- Rolls a light gantry over wet, salty sand in steps of a few centimetres. Four a year.
- Load: 20 N as a rule, 40 N on uneven ground; torque up to 0.84 N m.
- Datum: the inner end, with distances outward along the axle.
- A 12 mm metal sleeve on the axle runs from 0 to 132 mm, between washers of 16 mm outside diameter.
- A cross pin, 2 mm thick and 24 mm long, lies across the axle at 4 mm and drives the drum.
- The axle's nut (13 mm across flats) sits beyond the outer washer, and the axle ends at 152 mm. Neither may stick out, and a socket spanner must reach the nut.
- The next drum's axle is parallel, 110 mm away.
- Room outward: 180 mm.
- Mass at most 0.3 kg.

Soft ground asks for width and the mass limit for a hollow body. Printed in ASA, the drum uses about 210 cm³, or 0.22 kg; solid it would weigh over 1.2 kg.

- **Outside:** 102 mm across, which leaves 8 mm to the next drum, and 160 mm long. Sixty-four ribs, 1.5 mm high and parallel to the axle, bite into the sand as it rolls.
- **Inside:** a 1.6 mm skin, a 17 mm hub and four 1.2 mm webs between them. The hollow's roof rises at 45° from the hub, so the drum prints on its inner end without support.
- **Outer end:** a dish 28 mm deep, 30 mm across at its floor, hides nut and axle and lets a socket in.
- **Drive:** the pin lies in a slot in a solid boss 7 mm high. At 0.84 N m each half of the pin presses with about 46 N on 12 mm², or 4 MPa, which ASA bears.

The part in FreeCAD (millimetres):

```python
"""Drum. Stands on its inner face; the dish is at the top."""

import FreeCAD as App
import Part
from FreeCAD import Vector

LEAD_IN, PUSH_FIT = 0.6, 0.2
DRUM_D, DRUM_L, DRUM_EDGE, RIBS, RIB_H = 102, 160, 3, 64, 1.5
DISH_D, DISH_FLOOR_D, DISH_DEPTH = 92, 30, 28
GROOVE_FLOOR, GROOVE_MOUTH = 1.2, 3.6  # section of the grooves between the ribs
DRUM_WALL, DRUM_HUB_D, DRUM_WEBS, DRUM_WEB_T, DRUM_BOSS_H = 1.6, 17, 4, 1.2, 7
RING_D = 12
PIN_D = 2
PIN_L = 24
PIN_SUNK = 4
Z = Vector(0, 0, 1)


def turned(points):
    """Solid of revolution about Z from (radius, height) points."""
    outline = [Vector(x, 0, z) for x, z in points]
    return Part.Face(Part.makePolygon(outline + outline[:1])).revolve(Vector(), Z, 360)


r, core, floor = DRUM_D / 2, DRUM_D / 2 - RIB_H, DRUM_L - DISH_DEPTH
bore, hub, inside, boss = (RING_D + PUSH_FIT) / 2, DRUM_HUB_D / 2, core - DRUM_WALL, DISH_FLOOR_D / 2
eaves, ledge = DRUM_L - DRUM_EDGE - 1, 1.5

# its roof rises from the hub at 45 degrees, and prints without support
hollow = turned([(hub, DRUM_BOSS_H), (boss, DRUM_BOSS_H), (boss, DRUM_WALL), (inside, DRUM_WALL), (inside, eaves), (inside - ledge, eaves), (hub, eaves + ledge - inside + hub)])
web = Part.makeBox(core, DRUM_WEB_T, DRUM_L, Vector(0, -DRUM_WEB_T / 2, 0))
hollow = hollow.cut([web.rotated(Vector(), Z, i * 360 / DRUM_WEBS) for i in range(DRUM_WEBS)])

# bevelled rim, dish and bore
drum = turned([(bore + LEAD_IN, 0), (r, 0), (r, DRUM_L - DRUM_EDGE), (r - DRUM_EDGE, DRUM_L), (DISH_D / 2, DRUM_L), (boss, floor), (bore, floor), (bore, LEAD_IN)])
drum.rotate(Vector(), Z, 180 / RIBS)  # puts the seam in a groove, not on a rib

# grooves, with their flanks carried on a little past the rim
past = 0.5
mouth = GROOVE_MOUTH + past * (GROOVE_MOUTH - GROOVE_FLOOR) / RIB_H
section = [
    Vector(core, -GROOVE_FLOOR / 2, -1),
    Vector(r + past, -mouth / 2, -1),
    Vector(r + past, mouth / 2, -1),
    Vector(core, GROOVE_FLOOR / 2, -1),
]
groove = Part.Face(Part.makePolygon(section + section[:1])).extrude(Vector(0, 0, DRUM_L + 2))
drum = drum.cut([groove.rotated(Vector(), Z, (i + 0.5) * 360 / RIBS) for i in range(RIBS)])

# slot for the cross pin
slot_l, slot_w = PIN_L + 1, PIN_D + PUSH_FIT
slot = Part.makeBox(slot_l, slot_w, PIN_SUNK + PIN_D / 2 + 0.4, Vector(-slot_l / 2, -slot_w / 2, 0))
drum = drum.cut(slot).cut(hollow)

result = drum.removeSplitter()
Part.show(result)
```
